Battery leads leave the drone's power box through a short rectangular duct, and its end needs a seal against spray and dust (IP54).

The duct's end face is 47 x 59 mm outside with 8.5 mm corners, and its opening is 39 x 51 mm. From the middle of that face, x across and y up, these leads pass straight through:
- four of 9 mm, at x = -12 and +11, each at y = -4.75 and -17.25
- one of 3 mm, at x = -0.5, y = 23

Leads can be threaded before their lugs are crimped on. You have 4 mm in front of the duct's face. The box can reach 90 °C inside. We need 160 a year and will not pay for a mould.

Since the lugs go on later, the seal can be one flat plate with a closed hole for each lead, without slits that could leak.

It is laser-cut from 3 mm EPDM sheet, which needs no tool and stands both weather and 90 °C. That leaves 1 mm free in front of it. Its outline follows the duct's end, 47 x 59 mm, so it has a land 4 mm wide all round the opening for bonding.

Each hole is 0.8 mm smaller than its lead, 8.2 and 2.2 mm. Between two thick leads, 12.5 mm apart, 4.3 mm of rubber remains.

A grip of 0.3 mm would be too small to be sure of a seal: a laser cuts rubber to about ±0.2 mm and a lead's sheath varies by about as much, so a lead could sit 0.1 mm loose in its hole. With 0.8 mm, at worst 0.4 mm of grip is left.

The model, in build123d:

```python
"""Snout gland. Shuts the end of the duct, here called the snout, round the four power leads and the data lead of two packs."""

from build123d import *

Z_FRAME = 732
BEAM = 80
HALF = BEAM / 2
WINDOW_H, WINDOW_R = 60, 9
LEAD_WINDOW = (156, 204)
Z_BELLY = Z_FRAME - HALF
BOX_WALL = 2
SNOUT_PLAY = 0.5
GLAND_T = 3
GLAND_GRIP = 0.8  # on the diameter; laser and sheath together can take 0.4 of it
BAR_T = 6
MINUS_Y = 191
PACK_LUG_Y = 168
BEARER = (40, 16, 18)
Z_FLOOR = Z_BELLY + BOX_WALL
Z_BAR = Z_FLOOR + BEARER[2] + BAR_T
PACK_LUG = (16, 3, 12, 30)
PACK_LEAD_D = 9
PAIR_D = 3
Z_DATA = 755


def both(values):
    """The values and their negatives."""
    return sorted({s * v for v in values for s in (1, -1)})


def lug_axis(size):
    return size[2] / 2 + 0.25


Z_PACK_LUGS = Z_BAR + PACK_LUG[1]
DATA_Y = (PACK_LUG_Y + MINUS_Y) / 2
SNOUT_Y = sum(LEAD_WINDOW) / 2


def snout_section(plane, less):
    """The window that the duct passes through, made smaller by `less` all round; less SNOUT_PLAY it is the duct's outline."""
    with BuildSketch(plane) as section:
        RectangleRounded(LEAD_WINDOW[1] - LEAD_WINDOW[0] - 2 * less, WINDOW_H - 2 * less, WINDOW_R - less)
    return section.sketch


def gland_plate(outline, leads):
    """Each lead (x, y, diameter) is drawn through a hole that is a little smaller, before its lug is crimped on."""
    with BuildPart() as gland:
        with BuildSketch():
            add(outline)
            for x, y, d in leads:
                with Locations((x, y)):
                    Circle((d - GLAND_GRIP) / 2, mode=Mode.SUBTRACT)
        extrude(amount=GLAND_T)
    return gland.part


leads = [(y, Z_PACK_LUGS + z, PACK_LEAD_D) for y in (PACK_LUG_Y, MINUS_Y) for z in both([lug_axis(PACK_LUG)])] + [(DATA_Y, Z_DATA, PAIR_D)]

result = gland_plate(snout_section(Plane.XY, SNOUT_PLAY), [(y - SNOUT_Y, z - Z_FRAME, d) for y, z, d in leads])
```
